The lower leg of a folding toy robot is a hollow link, split down its middle. This is its right half; 50,000 a year.

Datum: knee axis, at the leg's centre plane; y = distance to the right; mm.
- Knee: the thigh, 26.9 to its outer face, carries a pivot 6.8 across from y 30.8 to 35.4. A screw with an 8.5 head goes on its end.
- Heel axis: 58 below the knee. A loose 4 mm steel pin, reaching y 35, must be kept in.
- The foot's tongue fills y 0 to 20.3 at the heel, and its boss on the heel axis reaches y 24.3. A flat link runs beside it from y 21 to 24. The foot's body, 32 to its side, starts about 14 behind the heel axis.
- A timing link, y 29.5 to 32.5 with a 5.7 hole, pivots 12.5 ahead of the knee and 4 above it. It must not slip off.
- The leg swings 65° at the knee and 79° at the heel.
- Wires pass inside.
- Load on this half: 280 N of compression from knee to heel.
- The left half is screwed on from the left, with a 2.6 x 8 tapping screw. Its screw tube seats at y 22, 7 behind the knee and 31 below it.

The leg must close over wires, links and a pin, so each half is an open ABS shell, parted at the centre plane. On a side wall 2 mm thick and about 35 mm wide, 280 N is 4 MPa. But it acts about 3 mm inside the wall, which stands alone just below the knee: 280 x 3 = 840 N mm on 23 mm³ adds about 36 MPa. That is close to what ABS bears, so it needs a load test.

The outline is a long round, 35 mm wide. Its rim is cut away at the top for the thigh and at the bottom for the foot, as the swings need. The side wall stays whole and joins the two pivots.

At the knee a 13 mm boss has a 7 mm bore, with a recess outside for the screw's head. At the heel an 8 mm boss holds the pin in a blind hole. Once the leg is closed, the pin cannot leave.

The timing link turns on a 5.5 mm peg that ends 0.25 mm from the thigh's face. The thigh itself keeps the link on, which saves a screw.

One post takes the screw that joins the halves. The cut edges lean 3°, because the mould shuts along them.

The part in CadQuery (millimetres):

```python
"""Rear link right: the lower leg's right half. From the knee axis x runs ahead, z up and y to the left, so this half lies at minus y.
The fold arm is the thigh, and the knee link is the timing link."""

import math
import cadquery as cq

WALL, DRAFT, PIN_DRAFT = 1.8, 1.0, 0.6
PILOT = 2.0
POST = 5.4
PEG = 5.5
ROD_THICK = 3.0
PEG_CORE = 2.8
HINGE_PIN = 4.0
PLAY = 0.25
LEAD = 0.4  # lead-in chamfer of pegs, trunnions and bores
SHUT_DRAFT = 3
REAR_LINK = 58
KNEE_LINK_PEG = (12.5, 4)
ROD_Y, KNEE_LINK_Y = 21, 29.5  # inner faces of the two layers of rods

LINK_FOOT = (0, -REAR_LINK)
ORIGIN = (0, 0)
TRUNNION = 7
KNEE_SHOULDER = 30.8
FOLD_ARM_HALF = 26.9
LINK_HALF = 37
LINK_TIE = (-7, -31)
LINK_TIE_Y = 22
KNEE_SCREW_Y = 35.4

# Levels are depths from the parting plane, toward minus y.
SLOPE = math.tan(math.radians(DRAFT))
SHUT_SLOPE = math.tan(math.radians(SHUT_DRAFT))


def side_view(level, inset):
    """The link's outline, drawn tight round its two end circles."""
    x, top, bottom = 0.5, 1, -55
    r_top, r_bottom = 17.5 - inset, 17.8 - inset
    lean = math.asin((r_bottom - r_top) / (top - bottom))
    c, s = math.cos(lean), math.sin(lean)
    return (
        cq.Workplane("XZ", origin=(0, -level, 0))
        .moveTo(x + r_bottom * c, bottom + r_bottom * s)
        .lineTo(x + r_top * c, top + r_top * s)
        .threePointArc((x, top + r_top), (x - r_top * c, top + r_top * s))
        .lineTo(x - r_bottom * c, bottom + r_bottom * s)
        .threePointArc((x, bottom - r_bottom), (x + r_bottom * c, bottom + r_bottom * s))
        .close()
        .val()
    )


def link_body(*sections):
    return cq.Workplane(obj=cq.Solid.makeLoft([side_view(*s) for s in sections], True))


def foot_outline(inset):
    """The opening at the foot; its step keeps its shape as it is drawn inset."""
    dx = -inset * (math.hypot(8, 23.5) - 8) / 23.5
    corners = [(-25, -34), (0, -34), (8, -57.5), (25, -57.5), (25, -80), (-25, -80)]
    return [(x + dx, z - inset) for x, z in corners]


def pin(at, d, start, end, draft=PIN_DRAFT):
    """A round pin along y, d at the start and shrinking toward the end by the draft."""
    depth = abs(end - start)
    tip_radius = d / 2 - depth * math.tan(math.radians(draft))
    return cq.Workplane(
        obj=cq.Solid.makeCone(
            d / 2, tip_radius, depth,
            cq.Vector(at[0], -start, at[1]),
            cq.Vector(0, math.copysign(1, start - end), 0),
        )
    )


def boss(at, d, root, tip):
    """A round boss, d at the tip and drafted toward the root; cut, it is a cored well, d at the floor."""
    return pin(at, d + 2 * abs(tip - root) * math.tan(math.radians(PIN_DRAFT)), root, tip)


def lead_in(at, d, mouth):
    """Chamfers the mouth of a bore."""
    return pin(at, d + 2 * LEAD, mouth, mouth + 1.5 * LEAD, 45)


wall_y = LINK_HALF - 2

# Shell with its outer ribs
link = link_body(
    (0, 0),
    (LINK_HALF - 1.2, SLOPE * (LINK_HALF - 1.2)),
    (LINK_HALF, SLOPE * LINK_HALF + 1.2),
)
ribs = cq.Workplane("XZ", origin=(0, 1 - LINK_HALF, 0))
link = link.union(ribs.center(-5.5, -16.8).rect(19, 2.4).extrude(1.7, taper=20))
link = link.union(ribs.center(12.1, -28).rect(2.2, 40).extrude(1.7, taper=20))
link = link.cut(link_body((0, WALL), (wall_y, WALL + SLOPE * wall_y)))

# Openings in the rim. Their edges lean more than the walls, as the mould shuts along them.
knee_floor = KNEE_LINK_Y + ROD_THICK + 1
knee_floor_z = -14 + SLOPE * knee_floor
link = link.cut(
    cq.Workplane("YZ")
    .polyline([
        (0, knee_floor_z - SHUT_SLOPE * knee_floor),
        (-knee_floor, knee_floor_z),
        (-knee_floor, 25),
        (0, 25),
    ])
    .close()
    .extrude(25, both=True)
)
foot_floor = 33
link = link.cut(
    cq.Workplane("XZ")
    .polyline(foot_outline(foot_floor * (SLOPE - SHUT_SLOPE)))
    .close()
    .workplane(offset=foot_floor)
    .polyline(foot_outline(foot_floor * SLOPE))
    .close()
    .loft(ruled=True)
)

# Knee boss and the shouldered peg for the knee link
shoulder = KNEE_SHOULDER + PLAY
link = link.union(boss(ORIGIN, 13, wall_y + 0.5, shoulder))
seat = KNEE_LINK_Y + ROD_THICK + PLAY  # this peg reaches to the fold arm's face, which keeps the knee link on it
tip = FOLD_ARM_HALF + PLAY
link = (
    link.union(boss(KNEE_LINK_PEG, PEG + 2, wall_y + 0.5, seat))
    .union(boss(KNEE_LINK_PEG, PEG, seat, tip).faces(">Y").edges().chamfer(LEAD))
    .cut(pin(KNEE_LINK_PEG, PEG_CORE, tip, tip + 8))
)

# Trunnion bore and the well for the knee screw's head
link = (
    link.cut(boss(ORIGIN, TRUNNION, 28, KNEE_SCREW_Y))
    .cut(lead_in(ORIGIN, TRUNNION + 0.1, shoulder))
    .cut(cq.Workplane("XZ", origin=(0, 0.2 - KNEE_SCREW_Y, 0)).circle(9 / 2).extrude(LINK_HALF - KNEE_SCREW_Y + 0.2))
)

# Heel
heel = ROD_Y + ROD_THICK + 0.5
link = (
    link.union(boss(LINK_FOOT, 8, wall_y + 0.5, heel))
    .cut(boss(LINK_FOOT, HINGE_PIN + 0.05, heel, wall_y + 0.2))  # the heel pin is shut in between the halves
    .cut(lead_in(LINK_FOOT, HINGE_PIN + 0.3, heel))
)

# Post for the screw that ties the halves together from the left
link = (
    link.union(boss(LINK_TIE, POST, LINK_HALF - 1, LINK_TIE_Y))
    .cut(pin(LINK_TIE, PILOT, LINK_TIE_Y, LINK_HALF - 1.8))
)

result = link
```
